- This pulley takes the drive from a combat robot's weapon motor to its blade belt. Three are needed a year.
- Datum: the end face of the motor's bell; the shaft points down from it.
- Shaft: 5 mm, 14 mm long, with an M5 thread on its last 8 mm. A flat, 2.1 mm from the axis, is centred 3.7 mm below the bell.
- An M5 nylon-insert nut, 8 mm across flats and 6.2 mm high, retains the pulley.
- Belt: 6 mm wide, centred 5.8 mm below the bell. Its pitch line runs 2.1 mm outside the surface that it rides on.
- The blade's pulley is smooth, 36.5 mm across, and must turn 2.12 times slower than the motor.
- The belt has to slip in a hit, at about 0.28 N m on this shaft. The motor gives 0.15 N m.
- Speed: 19,200 rpm.

The ratio fixes the running diameter: (18.25 + 2.1)/2.12 - 2.1 = 7.5 mm radius, so 15 mm across. It stays smooth, because the belt has to slip before a hit reaches the motor.

I turn it from 7075-T6 bar, which keeps groove and reamed 5 mm bore concentric at 19,200 rpm. Flanges of 20 mm leave a groove 7.5 mm wide for the 6 mm belt.

The body is 10 mm long. With the nut on its end face, the 14 mm shaft would stop 2.2 mm short of the nut's outer end and miss the nylon ring. A recess 12 mm across and 2.7 mm deep draws the nut in, and the shaft comes right through.

An M3 set screw on the flat carries torque if the nut's clamp slips. It lies under the belt: a 4 mm screw ends 6.1 mm from the axis, 1.4 mm below the running surface.

The part in build123d (millimetres):

```python
"""Weapon pulley. The nut's end is at z = 0, and z points up to the motor's bell, whose end face is at z = 10."""

from build123d import *

BLADE_Z = 24
HUB_Z = 12.5
FLANGE_T = 1
KEEPER_T = 3
HUB_FACE_H = BLADE_Z - KEEPER_T - HUB_Z
MOTOR_PULLEY_D = 15
MOTOR_H = 20.5
MOTOR_SHAFT = 5
POST_H = 8
PULLEY_FLANGE_D, PULLEY_SCREW_Z, PULLEY_RECESS_D, PULLEY_RECESS = 20, 6.3, 12, 2.7
DECK_Z = 35
PLATE_Z = DECK_Z + POST_H
PULLEY_H = PLATE_Z - MOTOR_H - HUB_Z
UP = (Align.CENTER, Align.CENTER, Align.MIN)

with BuildPart() as pulley:
    Cylinder(PULLEY_FLANGE_D / 2, FLANGE_T, align=UP)
    Cylinder(MOTOR_PULLEY_D / 2, PULLEY_H, align=UP)
    with Locations((0, 0, HUB_FACE_H)):
        Cylinder(PULLEY_FLANGE_D / 2, PULLEY_H - HUB_FACE_H, align=UP)
    Hole(MOTOR_SHAFT / 2)
    Cylinder(PULLEY_RECESS_D / 2, PULLEY_RECESS, align=UP, mode=Mode.SUBTRACT)  # lets the shaft reach through the nut's nylon ring
    with Locations((0, 0, PULLEY_SCREW_Z)):  # set screw on the shaft's flat
        Cylinder(3 / 2, PULLEY_FLANGE_D, rotation=(0, 90, 0), align=UP, mode=Mode.SUBTRACT)

result = pulley.part
```
